- The hollow last gear of a robot's wrist: it turns the tool flange, while a cable guide 44 mm across stands still inside it.
- Datum: the lower face of its bearing, measured upwards.
- Bearing: crossed roller, 80 x 96 x 8 mm. Its inner ring must be clamped without play.
- Tool flange below: its rim, 80 to 85 mm across, bears on that ring. Inside the rim is an 80 mm recess 3 mm deep, with six holes for M4 on a 66 mm circle.
- Pinion: 18 teeth, module 0.8, 20°, 52 mm off axis, from 11 to 19 mm.
- Seal lip for 50 mm: 27 to 32 mm.
- The guide's collar lies over the gear's upper end, from 35 mm.
- Housing bore round the teeth: 93 mm.
- Torque 6 N m rated, 18 peak, at 71 rpm, greased.
- Volume: 300 a year.

Centres of 52 mm at module 0.8 make 130 teeth, so this gear has 112. Its tip circle is 91.2 mm and clears the housing by 0.9 mm. The rated tooth force is 6/0.0448 = 134 N, which by my estimate puts about 550 MPa on the flanks.

Bar of 42CrMo4, already heat-treated to 300 HB, bears that. Quenching a thin ring afterwards would distort it, and runout here is play at the torch. So I turn it, grind the bearing seat, and hob the teeth last, clamped on that seat.

The seat is 80.01 mm, a light press fit. It ends 2.8 mm below the bearing, 0.2 short of the flange's recess. The six M4 screws therefore pinch the inner ring between the flange's rim and an 85 mm shoulder. The 45 mm bore clears the guide by 0.5 mm all round.

The model, in CadQuery:

```python
"""J6 ring gear. Its z = 0 is the wrist's centre, 56 above the lower face of the bearing."""

import math
import cadquery as cq

SNUG = 0.01
LEAD = 0.6  # lead-in chamfer
DRILL_POINT = 0.182  # height of a 140 degree point, per diameter


def polar(r, angle):
    return r * math.cos(math.radians(angle)), r * math.sin(math.radians(angle))


LIP_SEAL = (50, 62, 5)
RING_LOW = -56
J6_MODULE = 0.8
J6_RING_TEETH = 112
J6_BEARING = (80, 96, 8)  # crossed roller RA8008
J6_BACKLASH = 0.015


def spur_outline(plane, module, teeth, backlash):
    """Involute teeth of 20 degrees, the first one on +x."""
    pitch, alpha = module * teeth / 2, math.radians(20)
    base, tip, root = pitch * math.cos(alpha), pitch + module, pitch - 1.25 * module
    involute = lambda a: math.tan(a) - a
    half = lambda r: math.degrees((math.pi / 2 - backlash) / teeth + involute(alpha) - involute(math.acos(min(base / r, 1))))
    start = max(base, root + 0.45 * module)
    middle = (start + tip) / 2
    foot = min(half(start) + math.degrees(0.42 * module / root), 176 / teeth)
    bend = (root + 0.16 * (start - root) + 0.05 * module, half(start) + 0.36 * (foot - half(start)))
    gear = plane.moveTo(*polar(root, -foot))
    for k in range(teeth):
        a = 360 * k / teeth
        if k:
            gear = gear.lineTo(*polar(root, a - foot))
        gear = (
            gear.threePointArc(polar(bend[0], a - bend[1]), polar(start, a - half(start)))
            .threePointArc(polar(middle, a - half(middle)), polar(tip, a - half(tip)))
            .lineTo(*polar(tip, a + half(tip)))
            .threePointArc(polar(middle, a + half(middle)), polar(start, a + half(start)))
            .threePointArc(polar(bend[0], a + bend[1]), polar(root, a + foot))
        )
    return gear.close()


J6_TEETH_Z = (-45, -37)
J6_BORE, J6_BOLTS, J6_RING_LOW = 45, 66, RING_LOW - 2.8
J6_RING_HIGH = -21.5
J6_SEAT_R = (J6_BEARING[0] + SNUG) / 2  # pressed in its bearing
J6_RING = [
    (J6_BORE / 2, J6_RING_LOW + LEAD),
    (J6_BORE / 2 + LEAD, J6_RING_LOW),
    (J6_SEAT_R - LEAD, J6_RING_LOW),
    (J6_SEAT_R, J6_RING_LOW + LEAD),
    (J6_SEAT_R, RING_LOW + J6_BEARING[2]),
    (42.5, RING_LOW + J6_BEARING[2]),
    (42.5, J6_TEETH_Z[0]),
    (LIP_SEAL[0] / 2, J6_TEETH_Z[0]),
    (LIP_SEAL[0] / 2, J6_RING_HIGH - 0.8),
    (LIP_SEAL[0] / 2 - 0.8, J6_RING_HIGH),
    (J6_BORE / 2 + 0.4, J6_RING_HIGH),
    (J6_BORE / 2, J6_RING_HIGH - 0.4),
]

ring = cq.Workplane("XZ").polyline(J6_RING).close().revolve(360, (0, 0, 0), (0, 1, 0))

toothed = (
    spur_outline(cq.Workplane("XY", origin=(0, 0, J6_TEETH_Z[0])), J6_MODULE, J6_RING_TEETH, J6_BACKLASH)
    .moveTo(0, 0)
    .circle(J6_BORE / 2)
    .extrude(J6_TEETH_Z[1] - J6_TEETH_Z[0])
)

# Tapped M4 holes, plain at the major diameter, with the tap drill's hole beyond the thread
TAP_SIZE, TAP_PITCH, TAP_DRILL, TAP_DEPTH = 4, 0.7, 3.3, 11
TAP_DRILLED = TAP_DEPTH + 2 * TAP_PITCH

tap = (
    cq.Workplane("XZ")
    .polyline([
        (0, -0.5),
        (TAP_SIZE / 2, -0.5),
        (TAP_SIZE / 2, TAP_DEPTH),
        (TAP_DRILL / 2, TAP_DEPTH),
        (TAP_DRILL / 2, TAP_DRILLED),
        (0, TAP_DRILLED + DRILL_POINT * TAP_DRILL),
    ])
    .close()
    .revolve(360, (0, 0, 0), (0, 1, 0))
    .val()
)
taps = (
    cq.Workplane("XY", origin=(0, 0, J6_RING_LOW))
    .polarArray(J6_BOLTS / 2, 30, 360, 6)
    .eachpoint(lambda loc: tap.moved(loc), True)
)

result = ring.union(toothed).cut(taps)
```
